On the back of a haptic glove's padded cuff, 72 mm wide at the front and 79 mm at the rear, 60 mm high and 50 mm long, one piece carries all that the tether brings. Measured back from the cuff's front edge and up from its axis, a tracking ring takes four M2.5 screws, 53 mm apart across, at 27.3 mm back and 49.8 mm up and at 35.5 and 52.2 mm, leaning 16° toward the fingers. Thirteen air unions have collars 3.6 mm in diameter and 2.5 mm long, with 2.3 mm ferrules in front of them; their cover, 17 by 65 by 1.5 mm, has M2 screws at 11 by 58 mm. Behind them thirteen 3 mm tubes at 3.5 mm pitch are gripped under a clamp with 2.2 mm tapping screws 53 mm apart. A 20 mm strap turns back on the little finger's side. There too a 6 mm rope with a 9 mm stop pulls rearward with 100 N. Forty a year.

So many seats at odd angles, forty times a year, point to nylon powder printing: PA12 in one piece, with no draft or tool access to respect.

The base is a 2 mm deck, 65 by 47.5 mm, with side walls 3.5 mm wide that make it a stiff channel. Two saddles follow the cuff and are sewn through six holes each. Two slotted ribs hold the unions by their collars at 3.9 mm pitch, and the cover lies flush with the walls. The rear comb has half-round grooves of 2.6 mm, which squeeze the tubes. Four posts lean 16° and take heat-set inserts.

The strap turns round a bar of 7 by 4 mm between two lugs. The rope passes an ear with a 6.5 mm bore. At its root, 11 mm high and 7 mm deep, 100 N on a 5 mm lever bends it with 500 / 90 = 5.6 MPa. The bore's rear mouth is rounded by 1 mm to spare the rope.

The model, in CadQuery:

```python
"""Wrist plate. Sewn to the back of the cuff; carries the unions, the ring, the strap's buckle, the comb that grips the tether's tubes and the ear that anchors its rope.
The origin is on the cuff's axis, 12 mm in front of its front edge: x to the fingers, y to the thumb's side, z out of the back of the wrist."""

import math
import cadquery as cq

PADDING = 3
WEBBING = 1
WELT = 0.5
WRIST_Y, WRIST_Z, WRIST_HALF, WRIST_HIGH = 3, -3, 33, 27
HAND_ROWS = (
    (-66, 9, WRIST_Z, 37, WRIST_HIGH, 2, 0, 0),
    (-47, 4.5, WRIST_Z, 33.5, WRIST_HIGH, 2, 0, 0),
    (-34, WRIST_Y, WRIST_Z, WRIST_HALF, WRIST_HIGH, 2, 0, 0),
    (-13, WRIST_Y, WRIST_Z, WRIST_HALF, WRIST_HIGH, 2, 0, 0),
    (-5, 1, -2, 36, 27.5, 2, 0, 0),
    (4, 1.5, 0, 40, 26, 2.2, 0, 0),
    (15, 3, 1, 42, 23, 2.4, 0, 0),
    (30, 3, 0, 44, 20, 2.7, -2, 0),
    (45, 1, 0.5, 44, 16.5, 3, -4, 0),
    (58, -2, 2, 44, 13, 3.2, -6, 0),
    (68, -3, 0.8, 40, 10.2, 3.4, -5, 3),
    (82, -1, 0.8, 35.5, 9, 4, -3.5, 7),
    (94, 2, 3.3, 34, 8.5, 4, -4.5, 8),
    (102, 3.5, 7, 33, 6.5, 4, -5.5, 8),
    (108, 4.5, 10, 31.5, 3, 4, -5.5, 8),
)


def sin(angle):
    return math.sin(math.radians(angle))


def cos(angle):
    return math.cos(math.radians(angle))


def position(place, point=(0, 0, 0)):
    return cq.Vector(*(place * cq.Location(point)).toTuple()[0])


def heading(place, way=(1, 0, 0)):
    return position(place, way) - position(place)


def blend(rows, x):
    """The row at x, on smooth curves through the rows that never overshoot them."""
    k = min(max(sum(row[0] <= x for row in rows) - 1, 0), len(rows) - 2)
    step = rows[k + 1][0] - rows[k][0]
    t = min(max((x - rows[k][0]) / step, 0), 1)

    def slope(i, column):
        rates = [(b[column] - a[column]) / (b[0] - a[0]) for a, b in zip(rows[max(i - 1, 0):i + 1], rows[max(i - 1, 0) + 1:i + 2])]
        return 2 * rates[0] * rates[-1] / (rates[0] + rates[-1]) if rates[0] * rates[-1] > 0 else 0

    return [(1 + 2 * t) * (1 - t) ** 2 * rows[k][c] + t * t * (3 - 2 * t) * rows[k + 1][c]
            + step * t * (1 - t) * ((1 - t) * slope(k, c) - t * slope(k + 1, c)) for c in range(1, len(rows[0]))]


STEEP = 0.9  # the knit is drawn thinner over steep faces, to this share of its thickness
HALF_ROUND = (0, 8, 22, 42, 66, 90, 114, 138, 158, 172, 180)


def on_section(section, angle):
    """The point at an angle round a section, and the way out of the section there."""
    place, half, high, fullness, welt = section
    reach = (abs(cos(angle)) ** fullness + abs(sin(angle)) ** fullness) ** (-1 / fullness)
    point = cq.Vector(0, (half * reach + welt * (angle % 180 == 0)) * cos(angle), high * reach * sin(angle))
    out = cq.Vector(0, *(math.copysign(abs(v) ** (fullness - 1), v) / size for v, size in ((cos(angle), half), (sin(angle), high))))
    return position(place, point), heading(place, out.normalized())


def oval(section_at, s, inset):
    """The outline at s of a surface that lies so far under the one through the sections."""
    here, before, after = section_at(s), section_at(s - 0.5), section_at(s + 0.5)
    ahead = heading(here[0])
    edges = []
    for side in (0, 180):
        points = []
        for angle in HALF_ROUND:
            point, out = on_section(here, side + angle)
            run = on_section(after, side + angle)[0] - on_section(before, side + angle)[0]
            points.append(point - out * (inset * math.hypot(1, STEEP * run.dot(out) / run.dot(ahead))))
        edges.append(cq.Edge.makeSpline(points, parameters=[angle / 180 for angle in HALF_ROUND]))
    return cq.Wire.assembleEdges(edges)


def along(track, s):
    """The place on a track at s: x along it."""
    (place, arcs), done = track, 0
    for start, end, radius in arcs:
        if s > start:
            turn = math.degrees((min(s, end) - start) / radius)
            place = place * cq.Location((start - done, 0, radius), (0, 1, 0), -turn) * cq.Location((0, 0, -radius))
            done = min(s, end)
    return place * cq.Location((s - done, 0, 0))


def track_through(corners, reaches):
    """The track round corners (x, z), each rounded from so far before it to so far after it: its start and its arcs."""
    legs = [(math.dist(a, b), math.degrees(math.atan2(b[1] - a[1], b[0] - a[0]))) for a, b in zip(corners, corners[1:])]
    arcs, s = [], legs[0][0]
    for (_, before), (length, after), reach in zip(legs, legs[1:], reaches):
        turn = math.radians((after - before + 180) % 360 - 180)
        radius = reach / math.tan(turn / 2)
        arcs.append((s - reach, s - reach + radius * turn, radius))
        s = arcs[-1][1] + length - reach
    return cq.Location((corners[0][0], 0, corners[0][1]), (0, 1, 0), -legs[0][1]), arcs


def hand_section(x):
    """The section at x: its place, half width, height, fullness and welt."""
    y, z, half, high, fullness, tilt, skew = blend(HAND_ROWS, x)
    place = cq.Location((x, y, z), (0, 0, 1), skew) * cq.Location((0, 0, 0), (1, 0, 0), tilt)
    return place, half, high, fullness, WELT * min(max(x / 20, 0), 1)


def hand_last(inset):
    """The solid form of wrist and palm, in the hand's frame."""
    start, end = HAND_ROWS[0][0], HAND_ROWS[-1][0]
    return cq.Solid.makeLoft([oval(hand_section, start + (end - start) * k / 36, inset) for k in range(37)])


STRAP_ARC, STRAP_SIDES, STRAP_FOLD = (234, -44), 8, 7  # degrees round the wrist from the little finger's side; its corners; the width of its fold
TAIL_CORNERS = 4
HOOK_T = 1
TAIL_OFF = 2 * WEBBING + HOOK_T


def round_cuff(angle, stand_off=0, step=0):
    """A point on the cuff, or with a step the corner of two tangents that far apart."""
    grow = PADDING + stand_off
    return (WRIST_HALF + grow) * cos(angle) / cos(step / 2), (WRIST_HIGH + grow) * sin(angle) / cos(step / 2)


def hugging(first, last, count, stand_off=0):
    """Corners and their reaches for a tape that lies on the cuff between two angles."""
    step = (last - first) / count
    corners = [round_cuff(first, stand_off), *(round_cuff(first + step * (k + 0.5), stand_off, step) for k in range(count)), round_cuff(last, stand_off)]
    legs = [math.dist(a, b) for a, b in zip(corners, corners[1:])]
    legs = [2 * legs[0], *legs[1:-1], 2 * legs[-1]]
    return corners, [min(a, b) / 2 - 0.6 for a, b in zip(legs, legs[1:])]


def strap_track():
    """Round the wrist, round the buckle's bar and back on itself, where hook and loop hold it."""
    corners, reaches = hugging(*STRAP_ARC, STRAP_SIDES)
    tail, tail_reaches = (outer[::-1] for outer in hugging(*STRAP_ARC, STRAP_SIDES, TAIL_OFF))
    (x0, z0), (x1, z1) = corners[-2:]
    out = STRAP_FOLD / math.dist(corners[-2], corners[-1])
    fold = [(x1 - (z1 - z0) * out, z1 + (x1 - x0) * out), round_cuff(-29, 8.5)]
    return track_through(corners + fold + tail[2:2 + TAIL_CORNERS], reaches[:-1] + [reaches[-1] - 2, 2.2, 2.6, 4] + tail_reaches[1:TAIL_CORNERS])


CHANNELS, CHANNEL_PITCH, UNION_PITCH = 13, 3.5, 3.9
CHANNEL_YS, UNION_YS = ([(k - (CHANNELS - 1) / 2) * pitch for k in range(CHANNELS)] for pitch in (CHANNEL_PITCH, UNION_PITCH))
COLLAR_D = 3.6
COLLAR_L = 2.5
FERRULE_D = 2.3
COVER_L = 17
COVER_T = 1.5
COVER_SCREWS = [(x, y) for x in (-5.5, 5.5) for y in (-29, 29)]
SCREW_PILOT = 1.7
INSERTS, INSERT_L = {2: 3, 2.5: 3.5}, 4  # thread and hole of heat-set inserts
TETHER_TUBE_D = 3
ROPE_D = 6
SQUEEZE = 0.4  # by which a comb or a clip is narrower than what it grips
RING_TILT = 16
RING_ON_WRIST = cq.Location((-49, 0, 10.5), (0, 1, 0), RING_TILT)
RING_CHORD = 40.5
POSTS = [(x, y) for x in (-1.5, -10) for y in (-26.5, 26.5)]
POST_D = 7
DECK_FRONT, DECK_REAR, DECK_Z, DECK_T, DECK_WINDOW = -13.5, -61, 32.5, 2, (-51, -35, 42)
SADDLES, SADDLE_T, SADDLE_W, SADDLE_LOW, SADDLE_STITCHES = (-15.5, -53), 4, 38, 22, (6, 6.5)  # stitch holes: count, pitch
CRADLE_X, CRADLE_Z, CRADLE_RIB, CRADLE_PLAY = -27, 40, 2, 0.2
UNION_Z = CRADLE_Z - CRADLE_PLAY - COLLAR_D / 2
COMB_X = -58
COMB_L = 6
COMB_W = 60
COMB_Z = 41.5
COMB_SCREWS = (-26.5, 26.5)
DECK_W, GIRDER_T = 65, 3.5
STOP_D = 9
EAR_D = 11
EAR_L = 7
EAR_BORE = ROPE_D + 0.5
ROPE_Y, ROPE_Z = -(DECK_W + STOP_D) / 2 - 0.5, DECK_Z + 1
BAR_T, BAR_DEEP, BAR_SPAN, LUG_T, LUG_W = 4, 7, (-51, -21.5), 4, 8


def buckle_bar():
    """y and z of the bar that the wrist strap turns round, and the angle at which the strap pulls it."""
    track = strap_track()
    (first, _, _), (_, last, _) = track[1][STRAP_SIDES:STRAP_SIDES + 2]
    bar = along(track, (first + last) / 2) * cq.Location((0, 0, WEBBING + BAR_DEEP / 2 + 0.2))
    spot, pull = position(bar), heading(bar, (0, 0, 1))
    # the track's x runs to the little finger and its z out of the palm
    return -spot.x, -spot.z, math.degrees(math.atan2(-pull.z, -pull.x))


cuff = (
    cq.Workplane(obj=hand_last(-PADDING))
    .translate((0, -WRIST_Y, -WRIST_Z))
    .rotate((0, 0, 0), (1, 0, 0), 180)
)
bar_y, bar_z, pull = buckle_bar()
chord = RING_ON_WRIST * cq.Location((0, 0, RING_CHORD))
(count, pitch), underside = SADDLE_STITCHES, DECK_Z - DECK_T
STANDING = (True, True, False)

# deck and girders
deck_x, deck_l = (DECK_FRONT + DECK_REAR) / 2, DECK_FRONT - DECK_REAR
plate = (
    cq.Workplane("XY", origin=(deck_x, 0, underside))
    .box(deck_l, DECK_W, COMB_Z - underside, centered=STANDING)
    .edges("|Z")
    .fillet(1)
    .cut(
        cq.Workplane("XY", origin=(deck_x, 0, DECK_Z))
        .box(deck_l + 2, DECK_W - 2 * GIRDER_T, COMB_Z - DECK_Z + 1, centered=STANDING)
    )
)

# cradle for the unions, and its cover's seat
for way, slot in ((-1, TETHER_TUBE_D), (1, FERRULE_D + CRADLE_PLAY)):
    rib = (
        cq.Workplane("YZ", origin=(CRADLE_X + way * (COLLAR_L / 2 + CRADLE_PLAY), 0, 0))
        .moveTo(0, (DECK_Z + CRADLE_Z) / 2)
        .rect(DECK_W - GIRDER_T, CRADLE_Z - DECK_Z)
        .extrude(way * CRADLE_RIB)
        .pushPoints([(y, CRADLE_Z) for y in UNION_YS])
        .slot2D(2 * (CRADLE_Z - UNION_Z) + slot, slot, 90)
        .cutBlind(way * CRADLE_RIB)
    )
    plate = plate.union(rib)
plate = plate.union(
    cq.Workplane("XY", origin=(CRADLE_X, 0, DECK_Z))
    .pushPoints(COVER_SCREWS)
    .circle(3.2)
    .extrude(CRADLE_Z - DECK_Z)
)
plate = plate.cut(
    cq.Workplane("XY", origin=(CRADLE_X, 0, CRADLE_Z))
    .box(COVER_L + 4 * CRADLE_PLAY, 2 * DECK_W, 2 * COVER_T, centered=STANDING)
)

# window
plate = plate.cut(
    cq.Workplane("XY", origin=(sum(DECK_WINDOW[:2]) / 2, 0, underside))
    .box(DECK_WINDOW[1] - DECK_WINDOW[0], DECK_WINDOW[2], DECK_T, centered=STANDING)
    .edges("|Z")
    .fillet(2)
)

# saddles
for x in SADDLES:
    plate = plate.union(
        cq.Workplane("XY", origin=(x, 0, SADDLE_LOW))
        .box(SADDLE_T, SADDLE_W, DECK_Z - SADDLE_LOW, centered=STANDING)
    )
for x in SADDLES:
    top = cq.Workplane("XY", origin=(x, 0, DECK_Z))
    plate = plate.cut(top.box(1.6, count * pitch - 3, 1))  # sinks the thread
    plate = plate.cut(top.rarray(1, pitch, 1, count).circle(0.6).extrude(SADDLE_LOW - DECK_Z))

# the strap's buckle
edge = math.copysign(DECK_W / 2, bar_y)
for x in BAR_SPAN:
    plate = plate.union(
        cq.Workplane("YZ", origin=(x, 0, 0))
        .moveTo(bar_y, bar_z)
        .circle(LUG_W / 2)
        .extrude(LUG_T / 2, both=True)
        .polyline([(bar_y - LUG_W / 2, bar_z), (bar_y + LUG_W / 2, bar_z), (edge + LUG_W, underside), (edge, underside)])
        .close()
        .extrude(LUG_T / 2, both=True)
    )
plate = plate.union(
    cq.Workplane("YZ", origin=(BAR_SPAN[0], 0, 0))
    .moveTo(bar_y, bar_z)
    .slot2D(BAR_DEEP, BAR_T, pull)
    .extrude(BAR_SPAN[1] - BAR_SPAN[0])
)
plate = plate.cut(cuff)

# posts for the ring
for x, y in POSTS:
    top = chord * cq.Location((x, y, 0))
    length = (position(top).z - DECK_Z + DECK_T / 2) / cos(RING_TILT)
    seat = cq.Workplane(cq.Plane(origin=position(top), xDir=heading(top), normal=heading(top, (0, 0, 1))))
    plate = plate.union(seat.circle(POST_D / 2).extrude(-length))
    plate = plate.cut(seat.circle(INSERTS[2.5] / 2).extrude(-(INSERT_L + 2)))

# comb
plate = plate.union(
    cq.Workplane("XY", origin=(COMB_X, 0, DECK_Z))
    .box(COMB_L, COMB_W, COMB_Z - DECK_Z, centered=STANDING)
)
plate = plate.cut(
    cq.Workplane("YZ", origin=(COMB_X, 0, 0))
    .pushPoints([(y, COMB_Z) for y in CHANNEL_YS])
    .circle((TETHER_TUBE_D - SQUEEZE) / 2)
    .extrude(COMB_L / 2, both=True)
)

# ear for the rope, with a rounded mouth
root = GIRDER_T - DECK_W / 2
ear = (
    cq.Workplane("YZ", origin=(DECK_REAR, 0, 0))
    .polyline([(ROPE_Y, ROPE_Z - EAR_D / 2), (root, underside), (root, COMB_Z), (ROPE_Y, ROPE_Z + EAR_D / 2)])
    .close()
    .extrude(EAR_L)
    .moveTo(ROPE_Y, ROPE_Z)
    .circle(EAR_D / 2)
    .extrude(EAR_L)
    .moveTo(ROPE_Y, ROPE_Z)
    .circle(EAR_BORE / 2)
    .cutBlind(EAR_L)
    .faces("<X")
    .edges(cq.selectors.RadiusNthSelector(0))
    .fillet(1)
)
plate = plate.union(ear)

# screw holes of the cover and the comb
plate = plate.cut(
    cq.Workplane("XY", origin=(CRADLE_X, 0, CRADLE_Z))
    .pushPoints(COVER_SCREWS)
    .circle(INSERTS[2] / 2)
    .extrude(-(INSERT_L + 1))
)
plate = plate.cut(
    cq.Workplane("XY", origin=(COMB_X, 0, COMB_Z))
    .pushPoints([(0, y) for y in COMB_SCREWS])
    .circle(SCREW_PILOT / 2)
    .extrude(-6.5)
)

result = plate
```
